- Front of a keyboard drawer under a workstation's surface; the learner pulls it open by hand.
- Datum: middle of the cabinet opening's width, in the plane of the cabinet's front.
- The opening is 480 mm wide. A rail closes it 30.5 mm above the datum; below it is open knee space.
- The drawer tray is welded to the back of this part: 454 mm wide, from 23.5 mm below the datum to 20.5 mm above, its front edge 2.5 mm in front of the cabinet.
- The drawer slides start 14 mm behind the cabinet's front, close to both sides of the opening.
- A bought flush pull snaps in at the centre. It needs a 96 x 30 mm cut-out with 3 mm corners and grips an edge 1.5 mm thick.
- Dry classroom, daily use. 100 a year.

The pull settles the sheet: its barbs grip 1.5 mm, so I use 1.5 mm DC01, laser cut, bent and powder coated with the welded drawer. At 474 x 55 mm the front leaves 3 mm at each side and 3 mm under the rail.

A flat strip this long would flex when pulled and show a raw edge to the learner's knees. I bend a rim back on all four sides, 15 mm deep overall. The face stands 4 mm proud of the cabinet, so the rim ends 11 mm inside, 3 mm short of the slides. The rim's corners stay open: its legs end 0.28 mm apart, and the bends leave a 3 mm square notch at each corner of the face. The rim's own cut edge faces back over the knee space, 4 mm below the tray, and the laser leaves it sharp. So I have it and the edges at the corners brushed to 0.2 to 0.5 mm by hand before the powder coat; the model shows them square and carries this as a note.

The tray fits inside the rim with 2.5 mm to spare below and 5.5 mm above, so its edge butts flat against the back of the face for welding. The cut-out sits in the middle, and an even pull keeps the drawer from skewing on its slides.

The model, in FreeCAD:

```python
"""Drawer front. x runs back from the cabinet's front, y to the learner's left and z up from the floor; the brief's datum lies at (0, 355, 687.5)."""

import FreeCAD as App
import Part
from FreeCAD import Vector
import math

PX = Vector(1, 0, 0)

TABLE_W = 710
THIN_SHEET = 1.5
SEAM = 0.2
PILLAR = 115
DRAWER_Y, DRAWER_Z, DRAWER_PROUD, DRAWER_FRONT_DEPTH = (PILLAR + 3, TABLE_W - PILLAR - 3), (660, 715), 4, 15
PULL_L, PULL_H, PULL_R = 96, 30, 3


def flange(start, end, out, up, leg, t, ear):
    """A right-angled bend and its leg. Start and end lie on the sharp outer corner; the sheet runs `out` to it and the leg goes `up`. Ears widen the leg to close a corner."""
    length = (end - start).Length
    along = (end - start) * (1 / length)

    def point(u, v):
        return start + out * u + up * v

    c = math.sqrt(0.5)
    bend = Part.Wire([
        Part.Arc(point(-2 * t, 0), point(-2 * t + 2 * t * c, 2 * t - 2 * t * c), point(0, 2 * t)).toShape(),
        Part.LineSegment(point(0, 2 * t), point(-t, 2 * t)).toShape(),
        Part.Arc(point(-t, 2 * t), point(-2 * t + t * c, 2 * t - t * c), point(-2 * t, t)).toShape(),
        Part.LineSegment(point(-2 * t, t), point(-2 * t, 0)).toShape(),
    ])
    side = Part.makePolygon([point(-t, 2 * t), point(0, 2 * t), point(0, leg), point(-t, leg), point(-t, 2 * t)])
    side.translate(along * -ear)
    return [
        Part.Face(bend).extrude(along * length),
        Part.Face(side).extrude(along * (length + 2 * ear)),
    ]


def pan(y, z, x, depth):
    """A shallow rectangular pan of thin sheet. Its outer face lies at x; its rim rises along +x."""
    b = 2 * THIN_SHEET
    (near, far), (low, high) = (y[0] + b, y[1] - b), (z[0] + b, z[1] - b)
    plate = Part.makeBox(THIN_SHEET, far - near, high - low, Vector(x, near, low))
    inner = [Vector(x, near, low), Vector(x, far, low), Vector(x, far, high), Vector(x, near, high)]
    flanges = []
    for p, q in zip(inner, inner[1:] + inner[:1]):
        out = (q - p).cross(PX) * (1 / (q - p).Length)
        flanges += flange(p + out * b, q + out * b, out, PX, depth, THIN_SHEET, THIN_SHEET - SEAM)
    return plate.multiFuse(flanges).removeSplitter()


# Before the powder coat, the rim's cut edge and the edges at its open corners are brushed to 0.2 to 0.5 by hand; they are drawn square
front = pan(DRAWER_Y, DRAWER_Z, -DRAWER_PROUD, DRAWER_FRONT_DEPTH)

pull = Part.makeBox(
    THIN_SHEET, PULL_L, PULL_H,
    Vector(-DRAWER_PROUD, TABLE_W / 2 - PULL_L / 2, sum(DRAWER_Z) / 2 - PULL_H / 2),
)
pull = pull.makeFillet(PULL_R, [e for e in pull.Edges if abs(e.Length - THIN_SHEET) < 1e-6])

result = front.cut(pull).removeSplitter()
Part.show(result)
```
